- Stiffens the joint between a front suspension arm and the upright steel boss that carries the steering pivot.
- Datum: the boss's axis at the underside of the arm's plate.
- Boss: 28 mm across; it reaches 45 mm below the datum and 15 mm above.
- Arm plate: 10 mm steel, running inward from the boss. On its narrower side its edge is still 10 mm from the centre line at 104 mm inward.
- A steering fork turns round the boss; its lower plate passes 47 mm below the datum.
- The tyre can put 93 N m on the boss, tilting it in the upright plane through the arm when the wheel points straight ahead. The wheel steers by up to 60°, and that plane turns with it.
- Splashed with water and grit.
- Needed: 40 a year.

Without help the boss is held only over the arm's 10 mm thickness, and 93 N m becomes a pair of forces of about 9 kN at that joint. A web under the plate that reaches 40 mm down the boss spreads the hold over 50 mm and brings the forces down to about 1.9 kN.

While the wheel points straight ahead, the moment acts in the arm's upright plane. Steered by 60°, the wheel also tilts the boss across the arm, with up to 81 N m, but there the plate holds the boss over its 28 mm width, and the pair of forces is only about 2.9 kN. So a flat triangle in the arm's plane is enough. I laser-cut it from 8 mm S355 and weld it to plate and boss. It runs 90 mm inward and tapers from 40 to 6 mm deep, since the moment passes into the plate along the way. At its inner end 6 mm of plate remains beside it for the weld.

Its lower edge stays 5 mm above the boss's end and 7 mm above the turning fork. The two lower corners have a 4 mm radius.

CAD program (CadQuery, mm):

```python
"""Arm gusset. Stands under the front arm and ties the lower end of the kingpin's boss to it.

The origin lies on the boss's surface at the underside of the arm's plate, 14 mm inward of the boss's axis; x runs inward, y up.
"""

import cadquery as cq

KNUCKLE_PLATE = 8
ARM_GUSSET = (90, 40)

length, depth = ARM_GUSSET
gusset = (
    cq.Workplane("XY")
    .workplane(offset=-KNUCKLE_PLATE / 2)
    .polyline([(0, 0), (0, -depth), (8, -depth), (length, -6), (length, 0)])
    .close()
    .extrude(KNUCKLE_PLATE)
    .edges(cq.selectors.NearestToPointSelector((8, -depth, 0)))
    .fillet(4)
    .edges(cq.selectors.NearestToPointSelector((length, -6, 0)))
    .fillet(4)
)

result = gusset
```
